Background: a pivot for the electric actuators of an outdoor robot. The same part must serve in two kinds of joint, three places in all.

- Joint A: a 36 mm plate with a 20 mm hole, and beside it an actuator's eye, 20 mm wide with a 20 mm bore. The eye's middle is 10.5 mm from the plate.
- Joint B: two 8 mm lugs with 20 mm holes, 56 mm over their outer faces, with a 39.6 mm wide ball of 20 mm bore between them.
- Load: 6 kN across the axis in either direction, while the eye swings slowly.
- It goes in from one side, and a fitter must be able to take it out with hand tools.
- Leave about 1 mm of end play, so that paint and tolerances don't jam the joint.
- 120 a year.

Both stacks measure 56 mm, so one pin with 57 mm between head and clip fits either with 1 mm of play.

The 20 mm holes set the shank, turned to 19.95 mm. In the lugs, 6 kN at mid-span makes at most 3,000 × 24 = 72 N m, or 92 MPa. Beside the plate, with the support counted 5 mm inside the hole, it is 6,000 × 15.5 = 93 N m, or 119 MPa. Quenched and tempered 42CrMo4 takes either with a wide margin.

A 28 mm head, 4 mm thick, stops the pin on one side, and a standard circlip groove holds it on the other, so pliers are enough to free it. The end has a 0.8 mm chamfer to find the holes, and a small centre for the lathe's tailstock.

CAD program (FreeCAD, mm):

```python
"""Short pin."""

import FreeCAD as App
import Part
from FreeCAD import Vector

PIN_FIT = 19.95
SHORT_GRIP = 57


def turn(*profile):
    """A body of revolution about z, through corners (diameter, z)."""
    points = [Vector(d / 2, 0, z) for d, z in profile]
    face = Part.Face(Part.makePolygon(points + points[:1]))
    return face.revolve(Vector(0, 0, 0), Vector(0, 0, -1), 360)


CIRCLIPS = {20: (19, 1.2, 26), 25: (23.9, 1.2, 28.5), 60: (57, 2, 69)}  # DIN 471: groove, thickness, outside


def groove(shaft, z):
    """The corners of a DIN 471 groove that begins at z."""
    d, t, _ = CIRCLIPS[round(shaft)]
    return (shaft, z), (d, z), (d, z + t + 0.1), (shaft, z + t + 0.1)


CENTRE_D, CENTRE_DEPTH = 4, 3.5  # for the tailstock


def pin_end(z):
    """A pivot pin's groove and chamfered end."""
    return (
        *groove(PIN_FIT, z),
        (PIN_FIT, z + 4 - 0.8),
        (PIN_FIT - 2 * 0.8, z + 4),
        (CENTRE_D, z + 4),
        (0, z + 4 - CENTRE_DEPTH),
    )


def pivot_pin(grip, head_d=28, head_h=4):
    return turn(
        (0, -head_h),
        (head_d - 2 * 1, -head_h),
        (head_d, -head_h + 1),
        (head_d, 0),
        (PIN_FIT, 0),
        *pin_end(grip),
    )


result = pivot_pin(SHORT_GRIP)
Part.show(result)
```
